One side of a robot's tilting wrist turns on this hollow journal, while a fast 8 mm shaft runs through it on the same axis. Measured from the wrist centre, the aluminium wrist body offers a 50 mm bore whose floor lies at 36 mm, with four M4 threads on radius 20.5; the fixed cheek holds a 50×65×7 ball bearing from 47 to 54 mm, with a way of 59 mm on the inner side of its seat, and the shaft has two 8×22×7 bearings, from 36 to 43 and from 50 to 57 mm, where its pulley begins. Fast moves with the load put about 500 N across it. The maker needs 200 a year.

Three bearings share one axis, so one turned piece carries all their seats and keeps them true to each other. Heat-treated 42CrMo4 gives the thin places strength.

Outside, one 50 mm diameter serves twice: its inner end centres in the wrist body, and its outer part carries the cheek's bearing. A 54 mm collar stops that bearing's inner ring. Inside, a 17 mm land separates the two 22 mm seats and gives each outer ring a shoulder.

The whole piece is 21 mm long and ends flush with the outer shaft bearing, so the pulley can follow at once. Four M4 screws go through from outside, with their heads sunk 5 mm.

These sinkings are the weak spot. They leave only 0.5 mm of wall under the last 2 mm of the large bearing. Under the other 5 mm of its width the screw holes are narrower and leave 2.2 mm.

The model, in build123d:

```python
"""Trunnion."""

import math
from typing import NamedTuple
from build123d import *

LEAD_IN = 0.5
CLEARANCE = {3: 3.4, 4: 4.5, 5: 5.5, 6: 6.6, 8: 9, 10: 11, 12: 13.5, 16: 18}  # ISO 273 medium, but M16 is 0.5 wider
SPOTFACE = {3: 6.5, 4: 8, 5: 10, 6: 11, 8: 15, 10: 18, 12: 20, 16: 33}  # DIN 974


def polar(radius, angle):
    return radius * math.cos(math.radians(angle)), radius * math.sin(math.radians(angle))


def ring_of(count, radius, start=0):
    return [polar(radius, start + 360 * k / count) for k in range(count)]


def corners(half_x, half_y, about=(0, 0)):
    return [(about[0] + i * half_x, about[1] + j * half_y) for i, j in ((1, -1), (1, 1), (-1, 1), (-1, -1))]


def oblong(x0, x1, y0, y1, r):
    """The corner circles of a rectangle."""
    return [(x, y, r) for x, y in corners((x1 - x0) / 2 - r, (y1 - y0) / 2 - r, ((x0 + x1) / 2, (y0 + y1) / 2))]


def outline(circles, grow=0, z=0):
    """A band drawn anticlockwise round circles (x, y, r); a negative radius is a hollow."""
    rounds = [(Vector(x, y, z), r + grow) for x, y, r in circles]
    if len(rounds) == 1:
        return Wire.make_circle(rounds[0][1], Plane(rounds[0][0]))
    spans = list(zip(rounds, rounds[1:] + rounds[:1]))
    normals = [math.degrees(math.atan2((b - a).Y, (b - a).X) - math.acos((ra - rb) / (b - a).length)) for (a, ra), (b, rb) in spans]
    edges = []
    for k, ((a, ra), (b, rb)) in enumerate(spans):
        wrap = (normals[k] - normals[k - 1]) % 360 - 360 * (ra < 0)
        edges.append(Edge.make_three_point_arc(*(a + Vector(polar(ra, normals[k - 1] + wrap * t)) for t in (0, 0.5, 1))))
        edges.append(Edge.make_line(a + Vector(polar(ra, normals[k])), b + Vector(polar(rb, normals[k]))))
    return Wire(edges)


def area(circles, grow=0, z=0):
    return Face(outline(circles, grow, z))


def rod(d, z0, z1, at=(0, 0)):
    return Solid.make_cylinder(d / 2, abs(z1 - z0), Plane((*at, min(z0, z1))))


def prism(circles, z0, z1, grow=0):
    return Solid.extrude(area(circles, grow, z0), (0, 0, z1 - z0))


def steps(z, *lengths):
    """A stepped line (r, z) from a start and (diameter, end) pairs."""
    ends = [z] + [end for _, end in lengths]
    return [(d / 2, at) for (d, end), start in zip(lengths, ends) for at in (start, end)]


class Turned(NamedTuple):
    """A piece of revolution about Z: its outside and its bore, both with z rising."""
    outside: list
    inside: list = ()
    chamfer: float = LEAD_IN

    def section(self):
        """The half section, anticlockwise, with a chamfer on each square outer corner."""
        line = [Vector(p) for p in (*self.outside, *(self.inside[::-1] or ((0, self.outside[-1][1]), (0, self.outside[0][1]))))]
        points = []
        for before, here, after in zip(line[-1:] + line, line, line[1:] + line[:1]):
            come, go = here - before, after - here
            if here.X and come.normalized().cross(go.normalized()).Z > 0.99 and min(come.length, go.length) > 1.5 * self.chamfer:
                points += [here - come.normalized() * self.chamfer, here + go.normalized() * self.chamfer]
            else:
                points.append(here)
        return [(p.X, p.Y) for p in points]

    def sketch(self):
        return Face(Wire.make_polygon([(r, 0, z) for r, z in self.section()]))


class Cut(NamedTuple):
    """A machined feature. It starts in a plane, and the tool comes from that plane's front (out 1) or back (out -1)."""
    kind: str
    name: str
    plane: Plane
    out: int
    spots: list = ()
    d: float = 0
    depth: float = 0
    thread: float = 0
    pitch: float = 0
    shape: Face = None


def side(name, level):
    """The plane at a level along an axis, seen from one side. Spots in it are (x, y), (x, z) or (y, z)."""
    plane = {"X": Plane.YZ.offset(level), "Y": Plane.XZ.offset(-level), "Z": Plane.XY.offset(level)}[name[1]]
    return plane, (1 if name[0] == "+" else -1) * (-1 if name[1] == "Y" else 1)


def drilled(name, at, spots, d, depth):
    return Cut("drill", name, *at, spots, d, depth)


def sunk(name, at, spots, d):
    """Counterbores or spot faces whose floors lie in the plane."""
    return Cut("sink", name, *at, spots, d)


def screw_holes(name, at, spots, size, depth):
    """Spot faces in the plane, and clearance holes under them."""
    return [sunk(f"{name} heads", at, spots, SPOTFACE[size]), drilled(name, at, spots, CLEARANCE[size], depth)]


def pilot(cut):
    """The stock drill that goes before a tap or reamer."""
    return math.ceil(round(cut.d - cut.pitch, 2) * 10) / 10 if cut.kind == "tap" else round(cut.d - 0.2, 1)


def machine(*cuts, reach=400):
    """Takes the features out of the part being built."""
    for cut in cuts:
        r, depth = cut.d / 2, cut.depth
        if cut.kind == "face":
            tools = [prism(oblong(-900, 900, -900, 900, 1), 0, cut.out * reach)]
        elif cut.kind == "pocket":
            tools = [Solid.extrude(cut.shape, (0, 0, cut.out * reach))]
        else:
            line = [(r, reach), (r, -depth)]
            if cut.kind == "seat":
                line = [(r + LEAD_IN, reach), (r + LEAD_IN, 0), (r, -LEAD_IN), (r, -depth)]
            elif cut.kind in ("tap", "ream"):
                full, end = (cut.thread, depth) if cut.kind == "tap" else (depth, depth + 1)
                line = [(r, reach), (r, -full), (pilot(cut) / 2, -full), (pilot(cut) / 2, -end)]
            section = Face(Wire.make_polygon([(x, 0, cut.out * z) for x, z in ((0, reach), *line, (0, line[-1][1]))]))
            tools = [Pos(*spot) * Solid.revolve(section, 360, Axis.Z) for spot in cut.spots]
        add([cut.plane * tool for tool in tools], mode=Mode.SUBTRACT)


class Ring(NamedTuple):
    """A bearing, seal or washer, standing on z = 0."""
    name: str
    bore: float
    outside: float
    width: float
    cage: tuple = ()  # of a tapered bearing, from its maker's table: the bore of the shoulder behind its cup, and the depth that its cage needs there
    warming: float = 0  # K that its seat must bear on top of its fit, where that grows faster than steel

    @property
    def race(self):
        """The diameter at which the inner ring ends."""
        return self.bore + 0.32 * (self.outside - self.bore)

    def tight(self, d):
        """Tapered bearings sit m5 and N7, and shims set their clearance; ball bearings sit k5 and K7, which leaves them some of their C3."""
        return round((0.003 if self.cage else 0.001) * math.sqrt(d), 3)

    journal = property(lambda s: s.bore + s.tight(s.bore))
    housing = property(lambda s: s.outside - s.tight(s.outside) - round(1e-5 * s.warming * s.outside, 3))
    in_aluminium = property(lambda s: s._replace(warming=25))


B6810 = Ring("ball bearing 6810-2RS/C3, 50x65x7", 50, 65, 7)
B608 = Ring("ball bearing 608-2RS/C3, 8x22x7", 8, 22, 7)


def cut_grooves(grooves):
    """Takes grooves (diameter, from, to) out of the part being built."""
    for d, z0, z1 in grooves:
        add(rod(2 * d, z0, z1) - rod(d, z0, z1), mode=Mode.SUBTRACT)


TRUNNION_SPIGOT = 36
TRUNNION_SCREWS = ring_of(4, 20.5, 45)
TRUNNION_BEARING_Z, DRIVE_BEARING_Z = 47, (36, 50)
TRUNNION_END = DRIVE_BEARING_Z[1] + B608.width
TRUNNION = Turned(steps(TRUNNION_SPIGOT, (B6810.journal, TRUNNION_BEARING_Z + B6810.width), (54, TRUNNION_END)),
                  steps(TRUNNION_SPIGOT, (B608.housing, DRIVE_BEARING_Z[0] + B608.width), (17, DRIVE_BEARING_Z[1]), (B608.housing, TRUNNION_END)))
TRUNNION_CUTS = screw_holes("screws", side("+Z", TRUNNION_END - 5), TRUNNION_SCREWS, 4, TRUNNION_END - TRUNNION_SPIGOT - 4)
turned = TRUNNION
cuts = TRUNNION_CUTS
grooves = ()

with BuildPart() as part:
    revolve(turned.sketch(), Axis.Z)
    cut_grooves(grooves)
    machine(*cuts)

result = part.part
```
